The part closes the rear of a 32 mm air cylinder and stops the piston there. Fitters must be able to take it out for seal changes. Heights run inward from the inner face of the retaining ring that holds it.

- It sits in a 34 H9 bore, which ends in a step at 3.9.
- It is sealed by an O-ring, 31 x 1.5.
- The piston must stop with its rear face at 4.5. That face is 31.6 in diameter, with an 11 mm hole in the middle.
- A screw head of 8.5 mm stands out of the hole, back to 2.2.
- Air enters from the side through a 1.5 mm hole centred at 4.3, and must reach the piston's face at once.
- Loads: 0.7 MPa from inside, or 508 N from the landed piston.

Yearly need: 2,000.

Round, light and sealed on its rim: this is a turned part, in aluminium 6061-T6, anodised. It has no grip, so with the ring off, air from the side hole pushes it out. At the full 0.7 MPa it would shoot out with 0.7 × π/4 × 34² = 636 N, enough to injure. So the fitter vents the cylinder before taking the ring off, clamps it with the cover facing a padded bench 10 mm away, and with hands clear raises the air slowly from zero with a regulator.

The disc is 3.6 mm thick, which leaves 0.3 mm before the step, so the ring always goes in. Air and piston both press it back onto the ring, and that fixes the stop's place. A groove 31.6 in diameter and 2 wide squeezes the O-ring by about a fifth.

A raised ring, 18 outside and 0.9 high, stops the piston at 4.5 and keeps a gap round it for the air. Inside it, a 12 mm pocket clears the screw head by 0.6 mm. Its floor, 1.6 mm thick, is the weakest place. Treated as a plate resting on its rim, it sees about 54 N mm per mm from the 508 N landing: 6 × 54 / 1.6² = 127 MPa, about half the yield strength.

The model, in OpenSCAD:

```openscad
// Rear cover. Origin on the outer face; the raised ring inside is the piston's stop.

$fn = 96;

edge = 0.3;  // edge break and lead-in
recess_d = 34;
cover_d = recess_d - 0.1;
cover_t = 3.6;
cover_groove_d = 31.6;
cover_groove_w = 2;
stop_d = 18;
stop_h = 0.9;
head_room_d = 12;
cover_floor = 1.6;

r = cover_d / 2;
top = cover_t + stop_h;
land = (cover_t - cover_groove_w) / 2;

module cover() {
    rotate_extrude()
        polygon([
            [0, 0], [r, 0], [r, land],
            [cover_groove_d / 2, land], [cover_groove_d / 2, land + cover_groove_w],
            [r, land + cover_groove_w], [r, cover_t - edge], [r - edge, cover_t],
            [stop_d / 2, cover_t], [stop_d / 2, top],
            [head_room_d / 2, top], [head_room_d / 2, cover_floor], [0, cover_floor]
        ]);
}

cover();
```
